Two 3 mm aluminium decks form the body of a cargo drone. Pillars hold them apart, and some also carry the batteries.

- Distance between the decks' inner faces: 104 mm.
- Fixing: one M5 × 12 button-head screw through each deck, on the pillar's axis. At some places a 1.5 mm basket flange lies under the upper screw head as well.
- Load: 300 N along the axis, in either direction. Half a 13 kg battery basket gives 190 N in a 3 g jolt; keeping the upper deck from buckling takes about 290 N.
- Room: 24 mm across, between fuses and converters.
- Rain can reach some of them.
- Quantity: 1,200 a year.

At 1,200 a year this should be a plain bar job: turned from 6061-T6, with the same thread at both ends so that it cannot go in upside down.

The load hardly matters. Beside the thread a 10 mm post has 59 mm² of metal, and 300 N on that is 5.1 MPa. The diameter comes from the M5 thread, which keeps a 2.5 mm wall, and from the shoulder that bears on the deck.

The length is the deck spacing, 104 mm. A 12 mm screw reaches 9 mm into the post through the deck alone, and 7.5 mm with the basket flange. The thread is 12 mm deep, so the screw never bottoms before its head is tight. The core hole runs 2.4 mm further for the tap. Both ends have a 0.5 mm chamfer, and the post is anodised.

The part in CadQuery (millimetres):

```python
"""Post."""

import cadquery as cq

PITCH = {3: 0.5, 4: 0.7, 5: 0.8, 6: 1.0, 8: 1.25, 10: 1.5, 12: 1.75}
BODY_GAP = 104
POST_D = 10
POST_THREAD = 12


def hole(body, face, d, depth):
    return body.faces(face).workplane(origin=(0, 0, 0)).hole(d, depth)


def blind_thread(body, face, d, depth):
    body = hole(body, face, d, depth)
    return hole(body, face, d - PITCH[d], depth + 3 * PITCH[d])


post = (
    cq.Workplane("XY")
    .circle(POST_D / 2)
    .extrude(BODY_GAP)
    .edges("%CIRCLE")
    .chamfer(0.5)
)
for end in (">Z", "<Z"):
    post = blind_thread(post, end, 5, POST_THREAD)

result = post
```
